- Covers the opening in a scrubber's tail through which the battery is changed, and carries two sensors that watch for stairs.
- Datum: underside of the battery tray, on the line of the battery's two rear M5 screws, 65 mm either side of the centre. They are driven from below. The tray ends 22 mm behind their line.
- Shroud: its tail face is 37.2 mm behind that line at tray level and 30.2 mm behind it 123 mm higher up.
- Opening: 178 mm wide at the foot, 174 at the top, ending 117 mm above the datum.
- Sensors: 26 × 12 × 10 mm, standing 72 mm either side of the centre and 28.5 mm behind the line. Each looks straight down and has two M3 threads 18 mm apart across the machine.
- The floor is 30 mm below the datum; keep 25 mm free.
- Light knocks, splashes; 1,500 a year.

The two battery screws are there already, so the door borrows them. It is an L of 2 mm aluminium whose foot slips under the tray, where the same screws clamp it. Taking the door off then needs no screws of its own.

The upright follows the shroud's tail, which leans by 7 mm in 123, so the bend closes to about 87°. It stands 0.1 mm off the plastic. At 184 mm wide it overlaps the opening by 3 mm or more at each side, and it rises 6 mm past its top. The top edge isn't fastened, and bare metal there could buzz against the shroud, so a strip of soft self-adhesive foam, 5 mm wide and 3 mm thick, is stuck on the coated inner face along the top edge, above the opening. A bend that comes off the press brake 1° too open moves the top out by 2.1 mm, to a gap of 2.2 mm, which a 1 mm strip would not reach across. At the right angle the strip bends the upright's top outward by up to 2.9 mm, and the sheet's spring keeps it pressed.

The foot also carries the stair sensors, in the space between tray and upright. Each has a 5 mm hole to look through. The foot's underside is 28 mm above the floor. Aluminium 5052 bends well and resists splashes. The door is laser cut, bent, tumbled because hands touch its edges, and powder coated.

CAD program (CadQuery, mm):

```python
"""Battery door. Its foot lies under the battery tray, on the battery's rear screws.

z = 0 is the floor, and +y points to the rear; the brief's datum lies at y = 212, z = 30.
"""

import math
import cadquery as cq

WALL = 3  # moulded covers
SEAM_LOW, SEAM_HIGH = 156, 230
BASE_FOOT = 33
BASE_SHOULDER = 38
BASE_ROWS = [(BASE_FOOT, -253, 142, -168, 201, 150, 249), (SEAM_LOW - BASE_SHOULDER, -242, 141, -158, 194, 148, 244), (SEAM_LOW, -235, 138, -149, 191, 147, 242),
             (SEAM_HIGH - BASE_SHOULDER, -228, 135, -141, 188, 146, 240), (SEAM_HIGH + 4, -220, 132, -131, 176, 141, 229)]
SHEET, BEND_R = 2, 2
PLATE_TOP = SEAM_LOW - WALL
TRAY_FLOOR = 30
BATTERY_SCREWS = [(s * 65, y) for y in (110, 212) for s in (-1, 1)]
REAR_CLIFF_AT = [(s * 72, 240.5) for s in (-1, 1)]  # 28.5 behind the battery's rear screws

CLEAR = {3: 3.4, 4: 4.5, 5: 5.5, 6: 6.6, 8: 8.4}  # clearance holes


def base_row(z):
    """The base's plan at a height between two rows."""
    low, high = next((a, b) for a, b in zip(BASE_ROWS, BASE_ROWS[1:]) if z <= b[0])
    return [a + (b - a) * (z - low[0]) / (high[0] - low[0]) for a, b in zip(low, high)]


DOOR_HALF, DOOR_FRONT = 92, 202


def sensor_screws(places):
    return [(x + s * 9, y) for x, y in places for s in (1, -1)]


low, high = base_row(BASE_FOOT)[-1], base_row(PLATE_TOP)[-1]
corner = low + (low - high) * (BASE_FOOT - TRAY_FLOOR) / (PLATE_TOP - BASE_FOOT)
lean = math.atan((corner - high) / (PLATE_TOP - TRAY_FLOOR))

# a foam strip, 5 wide and 3 thick, is stuck inside its top edge after coating
door = (
    cq.Workplane("YZ")
    .polyline([
        (high + 0.1, PLATE_TOP),
        (corner + 0.1, TRAY_FLOOR),
        (DOOR_FRONT, TRAY_FLOOR),
        (DOOR_FRONT, TRAY_FLOOR - SHEET),
        (corner + 0.1 + SHEET * math.cos(lean) / (1 - math.sin(lean)), TRAY_FLOOR - SHEET),
        (high + 0.1 + SHEET * math.cos(lean), PLATE_TOP + SHEET * math.sin(lean)),
    ])
    .close()
    .extrude(DOOR_HALF, both=True)
)

# the bend, outside and inside
door = door.edges("|X").edges(">Y").fillet(BEND_R + SHEET)
door = door.edges(cq.selectors.NearestToPointSelector((0, corner + 0.1, TRAY_FLOOR))).fillet(BEND_R)

for points, d in ((BATTERY_SCREWS[2:], CLEAR[5]), (sensor_screws(REAR_CLIFF_AT), CLEAR[3]), (REAR_CLIFF_AT, 5)):
    door = door.cut(
        cq.Workplane("XY").workplane(offset=TRAY_FLOOR - SHEET).pushPoints(points).circle(d / 2).extrude(SHEET)
    )

result = door
```
